In a spectrophotometer each cuvette stands in a holder with a little play. A spring must push it against the pocket's far wall, so that it returns to the same place every time.

Datum: an M3 thread in the holder's front face; heights above it, depths behind that face.

- Slot through the holder's wall: 8 mm wide, from 24 to 48 mm high.
- Cuvette: 12.5 mm square. Its front face lies 4.9 mm deep once it is seated, its floor 23 mm high. It is lowered in from above, by hand, and must not catch.
- The measuring beam crosses from side to side, 38 mm high. Press at that height.
- Force: 0.3 to 1 N. A full cuvette weighs about 0.1 N, and glass must not be scratched by a sharp edge.
- Spilt samples and 70% ethanol reach the spring.
- Two holders in each of 1,000 instruments a year: 2,000 springs.

Half a newton is enough here, so a single leaf held by one screw will do. It is cut from 0.5 mm stainless spring strip and bent to shape; 301 keeps its spring and withstands ethanol; spilt salt or acid must be rinsed off.

The leaf lies flat on the holder up to 26 mm, then bends in through the slot. Its nose presses at beam height and would reach 5.4 mm deep, so the seated cuvette pushes it back about 0.5 mm. From the screw head to the nose 35 mm is free: 3 x 193,000 x 0.073/35³ = 1 N/mm, or 0.5 N. The stress is 0.5 x 35/0.29 = 60 MPa, far below what spring strip bears.

The nose has an inner radius of 2.5 mm, so a smooth curve touches the glass. Above it the leaf slopes back out and ends in front of the holder's face. A cuvette coming down meets that slope, never the cut tip.

At 7 mm wide the leaf has 0.5 mm of room on each side of the slot. The screw hole is 3.2 mm.

The part in build123d (millimetres):

```python
"""Cell spring. A leaf whose nose reaches through the holder's wall: x across, y up from its screw, z outward."""

from build123d import *

CUT = Mode.SUBTRACT
UP = (Align.CENTER, Align.CENTER, Align.MIN)
LEAF_T = 0.5
LEAF_W = 7
LEAF_R = 2.5
LEAF_HOLE = 3.2
LEAF_LINE = [(-5, LEAF_T / 2), (26, LEAF_T / 2), (38, -5.6), (46, 0.5)]


def at(points, z=0, plane=Plane.XY, flip=False):
    """Places on a plane, looking along its normal or against it."""
    return [plane.location * Location((x, y, z), (180 * flip, 0, 0)) for x, y in points]


def disc(d, z0, z1, points=((0, 0),), mode=Mode.ADD):
    with Locations(*at(points, z0)):
        Cylinder(d / 2, z1 - z0, align=UP, mode=mode)


with BuildPart() as leaf:
    with BuildSketch(Plane.YZ):
        with BuildLine():
            FilletPolyline(*LEAF_LINE, radius=LEAF_R + LEAF_T / 2)
        trace(line_width=LEAF_T)
    extrude(amount=LEAF_W / 2, both=True)
    disc(LEAF_HOLE, 0, LEAF_T, mode=CUT)

result = leaf.part
```
